Between uses, the polished end of a fibre plug needs a cover that fingers can push on and pull off.

Taking the face of the plug's nose as zero, in mm, positive into the plug:
- a ceramic ferrule, 2.499 across, stands out to -3.9 and carries the glass on its domed tip
- round the ferrule the nose has a bore, 4.58 at the mouth and 4.5 at its floor, which lies at +3.8
- the floor has a central hole of 3.5

Nothing may come within 0.5 of the glass with the cover pushed fully home. Air must be able to escape as it goes on. It lives indoors and is reused many times. Two go with each cord: 400,000 a year.

Hard ceramic neither gives nor is scratched by plastic, so the cap must do the giving and spring back, again and again. That asks for a soft material: TPE, injection-moulded in one piece.

The cap is 10 long. Its stem tapers from 4.2 to 4.06 and lands on the floor of the nose's bore, overlapping the ring round the hole by 0.28 a side. That sets the depth, and the inside of the closed end then stays 1.1 from the glass.

A smooth bore tight on the ferrule would trap air. So the bore is 2.6, loose by 0.05 a side, and three ribs close it to 2.3. They press 0.1 into the fit on each side while air passes between them. The mouth flares to 2.75 to find the ferrule.

The closed end is 1.2 thick. The head, 4.7 across and 3.2 long, has a rounded end, and its shoulder is the mould's parting line. Draft runs away from it both ways.

The part in FreeCAD (millimetres):

```python
"""Dust cap."""

import FreeCAD as App
import Part
from FreeCAD import Vector
from math import radians, tan

NOSE_DEPTH = 3.8
LEAD_IN = 0.5
EDGE = 0.15
DRAFT = 0.6  # degrees
CAP_D, CAP_L, CAP_HEAD_D, CAP_HEAD_L, CAP_R = 4.2, 10, 4.7, 3.2, 1
CAP_BORE, CAP_FLOOR = 2.6, 1.2
CAP_RIBS, CAP_RIB_R, CAP_GRIP = 3, 0.4, 2.3  # ribs grip the ferrule and let the air out
CAP_Z = NOSE_DEPTH - CAP_L


def taper(length):
    """What the draft adds to a diameter over this length."""
    return 2 * length * tan(radians(DRAFT))


shoulder = CAP_Z + CAP_HEAD_L
head = Part.makeCone((CAP_HEAD_D - taper(CAP_HEAD_L)) / 2, CAP_HEAD_D / 2, CAP_HEAD_L, Vector(0, 0, CAP_Z))
bottom_edge = min(head.Edges, key=lambda edge: edge.CenterOfMass.z)
head = head.makeFillet(CAP_R, [bottom_edge])
stem_l = CAP_L - CAP_HEAD_L
stem = Part.makeCone(CAP_D / 2, (CAP_D - taper(stem_l)) / 2, stem_l, Vector(0, 0, shoulder))  # stops in the plug's nose

floor = CAP_Z + CAP_FLOOR
rib = Part.makeCylinder(CAP_RIB_R, CAP_L, Vector(CAP_GRIP / 2 + CAP_RIB_R, 0, floor))
ribs = [rib.rotated(Vector(0, 0, 0), Vector(0, 0, 1), i * 360 / CAP_RIBS) for i in range(CAP_RIBS)]
bore = Part.makeCylinder(CAP_BORE / 2, CAP_L, Vector(0, 0, floor)).cut(ribs)
lead_in = Part.makeCone(
    (CAP_GRIP - EDGE) / 2, (CAP_BORE + EDGE) / 2, 2 * LEAD_IN, Vector(0, 0, NOSE_DEPTH - 2 * LEAD_IN)
)

result = head.fuse(stem).cut(bore).cut(lead_in).removeSplitter()
Part.show(result)
```
